Printed information for the fitter has to stay readable on the painted top of a motor housing through years of oil mist and wiping, with the metal at up to 100 °C. The flat strip available there is 56 mm wide between cooling grooves and 101 mm long, from the front flange to the overhanging power receptacle. The print needs an area of 46 by 25 mm, and 3,000 pieces a year are used.

PET film keeps its size at 100 °C and withstands oil, where paper would soak it up. I take self-adhesive film 0.2 mm thick, which lies flat on the paint and gives a wiping cloth little edge to catch.

At 50 by 29 mm it leaves a 2 mm margin round the print and sits well inside the flat strip, so no edge bridges a groove where oil could creep under. The corners are rounded at 2 mm because sharp ones lift first. A steel-rule die cuts the outline from the web in one stroke.

The part in CadQuery (millimetres):

```python
"""Label."""

import cadquery as cq

LABEL_L = 50
LABEL_W = 29
LABEL_T = 0.2

label = (
    cq.Workplane("XY")
    .rect(LABEL_L, LABEL_W)
    .extrude(LABEL_T)
    .edges("|Z")
    .fillet(2)
)

result = label
```
